One of two uprights on a wood-fired grill. A cooking grate slides on it, and a winding shaft turns in it. Heights are from its lower end.

- Foot: a socket with a 26 mm square bore, 0 to 102 mm, with an M6 cross screw (front to rear) at 11 mm.
- Grate guide: 27 mm square bore, slides from 102 to 575 mm; nothing may stand out there.
- Shaft bush: 18.05 mm outside, pressed in from the left, axis at 700 mm.
- Pawl pivot at 634 mm: a 9.7 mm bush enters from the right, clamped by an M6 screw from the left.
- Top: a cap 25 mm wide inside closes at 810 mm, with an M6 screw (front to rear) at 772.5 mm.
- Loads: 600 N down at the shaft, 300 N at the pawl, and 48 Nm fore and aft from food on the grate and dishes on top lying off centre.
- Heat, smoke, rain. 300 a year.

Guide, foot and cap all suit a 25 mm square tube, which leaves the guide 1 mm of play on each side. I take 304 with a 2 mm wall, sawn to 808 mm and drilled in a jig. The 48 Nm gives about 39 MPa at the top of the foot.

Tightening an M6 screw across a hollow tube would crush it. So the holes at 11 and 772.5 mm are 12.2 mm, to take short liners that are welded in and dressed.

The shaft hole is 18 mm through both side walls, so that the bush is gripped in two places.

The pawl hole is stepped: 10 mm in the right wall for the bush, 6.2 mm in the left one for the screw only. The bush then lands on the inside of the left wall, and the screw clamps it there without pulling the walls together.

The part in FreeCAD (millimetres):

```python
"""Post right. Z is the height above the ground; the post's lower end is at 700."""

import FreeCAD as App
import Part
from FreeCAD import Vector

SHEET = 2
LINER_HOLE = 12.2
POST = 25
POST_TOP = 1508
FOOT_BOTTOM = 700
FOOT_BOLT_Z = 711
TOP_BAR_Z = 1472.5
SHAFT_Z = 1400
BUSH_D = 18
PAWL_Z = SHAFT_Z - 66
PAWL_BUSH_D = 10
PAWL_HOLE = 6.2

X = Vector(1, 0, 0)
Y = Vector(0, 1, 0)


def bar(w, h, length, radius):
    """Upright bar with rounded corners, standing on the foot level."""
    box = Part.makeBox(w, h, length, Vector(-w / 2, -h / 2, FOOT_BOTTOM))
    upright = [e for e in box.Edges if e.BoundBox.ZLength > length / 2]
    return box.makeFillet(radius, upright)


def drill(axis, d, z, both=True):
    centre = Vector(0, 0, z)
    if both:
        return Part.makeCylinder(d / 2, 2 * POST, centre - axis * POST, axis)
    return Part.makeCylinder(d / 2, POST, centre, axis)


length = POST_TOP - FOOT_BOTTOM
inside = POST - 2 * SHEET
tube = bar(POST, POST, length, SHEET + 1).cut(bar(inside, inside, length, 1))

result = (
    tube
    .cut(drill(Y, LINER_HOLE, FOOT_BOLT_Z))
    .cut(drill(Y, LINER_HOLE, TOP_BAR_Z))
    .cut(drill(X, BUSH_D, SHAFT_Z))
    .cut(drill(X, PAWL_HOLE, PAWL_Z))
    .cut(drill(X, PAWL_BUSH_D, PAWL_Z, both=False))
)
Part.show(result)
```
